We need 500,000 handles a year for a pluggable transceiver: upright round its two fibre ports in service, swung forward 94° by a finger to unlatch, then used to pull the module out with 12.5 N. It turns at x 2.6, z 0 (mm from the module's front and underside) in slots 0.9 wide between lugs, from y ±3.1 outward, with stops behind at up to y ±6.7. Inboard of the lugs its ends must push a latch floor at z -0.4 down by about 0.8 over the swing, staying clear of a 0.7 wide tooth on the midline. The nose is 13.7 wide and 8.65 high, with a crest 9.0 high from x 1.65 to 3.15, and the next module is 14.25 away; an 11 mm long, 2 mm thick finger sleeve sits on top behind the crest.

One bent wire can be handle, pivot and cam at once, and a wire former makes it in a single run. The slots of 0.9 take 0.8 mm wire with 0.1 of play. I use half-hard 304, which yields at 900 MPa.

The inturned ends are cranked 18° forward over 2.5 mm. As the handle swings they turn downward, and their tips drop 0.81 mm. They stop short of the midline, with 0.13 on each side of the tooth.

The legs run 3.25 mm forward, climb close to the nose's front and turn back over the crest. They measure 13.9 over the outside, inside the 14.25 pitch. In the open position each leg carries 6.25 N at a lever of up to 4.65 mm, or about 580 MPa.

All bends have a radius of 0.8 at the wire's centre, so one tool makes them. That leaves 11.5 mm of straight crossbar for the finger sleeve.

The part in CadQuery (millimetres):

```python
"""Bail."""

from math import radians, tan
import cadquery as cq

WIRE_D = 0.8
BAIL_Y = 6.55
WIRE_R = WIRE_D  # the least that drawn wire bears
BAIL_SIDE = [(0, 0), (-3.25, 0), (-2.95, 9.25), (1.4, 9.7)]  # corners of one side, from the pivot
CRANK_ANGLE = 18
CRANK_TIP_Y = 0.6
LUG_Y = 3.1


def bail_corners():
    """The wire's corners from end to end, about the pivot; both ends are cranked forward."""
    throw = (LUG_Y - CRANK_TIP_Y) * tan(radians(CRANK_ANGLE))
    one = [(-throw, CRANK_TIP_Y, 0), (0, LUG_Y, 0)] + [(x, BAIL_Y, z) for x, z in BAIL_SIDE]
    return one + [(x, -y, z) for x, y, z in reversed(one)]


corners = bail_corners()
radius = WIRE_R
d = WIRE_D

path = cq.Wire.makePolygon([cq.Vector(*p) for p in corners]).fillet(radius)
start = cq.Plane(origin=corners[0], normal=cq.Vector(*corners[1]) - cq.Vector(*corners[0]))

result = cq.Workplane(start).circle(d / 2).sweep(path)
```
